A small servo motor drives its gear train through this gear. Heights are from the motor's front face.

- Shaft: 1.5 mm, plain, ending at 3.3 mm. The motor's nose reaches up to 1.1 mm.
- Driven wheel: 50 teeth, module 0.3, 20°, profile shift −0.4, on 9 mm centres, between 1.45 and 2.45 mm. The step must be 5:1.
- The shaft runs at 20,000 rpm and stalls at 6.2 mN m, in both directions, with frequent reversals.
- Room: a pocket 4.5 mm across, with its ceiling at 3.7 mm.
- Greased, 0 to 55 °C.
- 300,000 pieces a year, for a low-priced product.

The ratio gives ten teeth. At 20° so few would be undercut, so they get a shift of +0.4, which also matches the wheel's −0.4 on 9 mm centres. The tips are then 3.84 mm across and clear the pocket.

Tooth force at stall is only 6.2 / 1.5 = 4.1 N, so free-cutting C360 brass is strong enough. It turns quickly from bar and hobs cleanly.

The bore is reamed to 1.48 mm for a press fit on the plain shaft. Between shaft and tooth roots 0.5 mm of brass remains. The gear is 2 mm long, twice the wheel's width: the extra length grips the shaft, and the wheel stays in full mesh as it floats. Chamfers of 0.15 mm at both ends of the bore let it start straight from either side. The teeth are thinned by 0.01 mm as their share of the backlash.

CAD program (CadQuery, mm):

```python
"""Motor pinion. Z = 0 is its lower end, 1.3 mm above the motor's front face."""

import math
import cadquery as cq


class Gear:
    def __init__(self, module, teeth, shift, face, thinned):
        self.module = module
        self.teeth = teeth
        self.shift = shift
        self.face = face
        self.thinned = thinned  # its share of the mesh's backlash

    @property
    def pitch_r(self):
        return self.module * self.teeth / 2

    @property
    def tip_r(self):
        return self.pitch_r + self.module * (1 + self.shift)

    @property
    def root_r(self):
        return self.tip_r - 2.25 * self.module


PRESSURE_ANGLE, SHIFT = 20, 0.4
MOTOR_PINION = Gear(0.3, 10, SHIFT, 2, 0.01)
EDGE_BREAK = 0.15
MOTOR_PINION_BORE = 1.48


def half_section(points):
    """A turned piece's section, from (radius, height) corners."""
    return cq.Workplane("XZ").polyline(points).close()


def tooth_gap(gear):
    """The gap between two involute teeth, centred on +X and as long as the gear's face."""
    pressure = math.radians(PRESSURE_ANGLE)
    base_r, foot_r = gear.pitch_r * math.cos(pressure), gear.root_r + 0.25 * gear.module
    start_r = max(base_r, foot_r)
    thickness = gear.module * (math.pi / 2 + 2 * gear.shift * math.tan(pressure)) - gear.thinned

    def flank(r):
        roll = math.acos(base_r / min(max(r, base_r), gear.tip_r))
        angle = math.pi / gear.teeth - thickness / (2 * gear.pitch_r) - math.tan(pressure) + pressure + math.tan(roll) - roll
        return r * math.cos(angle), r * math.sin(angle)

    upper = [flank(start_r + (gear.tip_r + 0.005 - start_r) * (k / 4) ** 1.5) for k in range(5)]
    lower = [(x, -y) for x, y in reversed(upper)]
    outer_x, outer_y = flank(gear.tip_r + gear.module)
    x, y = flank(foot_r)

    gap = cq.Workplane("XY").moveTo(x, y)
    if start_r > foot_r:
        gap = gap.lineTo(*upper[0])
    gap = (
        gap.spline(upper[1:], includeCurrent=True)
        .lineTo(outer_x, outer_y)
        .lineTo(outer_x, -outer_y)
        .lineTo(*lower[0])
        .spline(lower[1:], includeCurrent=True)
    )
    if start_r > foot_r:
        gap = gap.lineTo(x, -y)
    return gap.threePointArc((gear.root_r, 0), (x, y)).close().extrude(gear.face)


def bore_section(d, bottom, top, lead_in=EDGE_BREAK):
    """The corners of a through bore with a lead-in at each end, from the top down."""
    return [(d / 2 + lead_in, top), (d / 2, top - lead_in), (d / 2, bottom + lead_in), (d / 2 + lead_in, bottom)]


gear = MOTOR_PINION
pinion = half_section(
    [(gear.tip_r, 0), (gear.tip_r, gear.face), *bore_section(MOTOR_PINION_BORE, 0, gear.face)]
).revolve(360, (0, 0, 0), (0, 1, 0))

# a tooth on +X
gap = tooth_gap(gear)
for i in range(gear.teeth):
    pinion = pinion.cut(gap.rotate((0, 0, 0), (0, 0, 1), (i + 0.5) * 360 / gear.teeth))

result = pinion
```
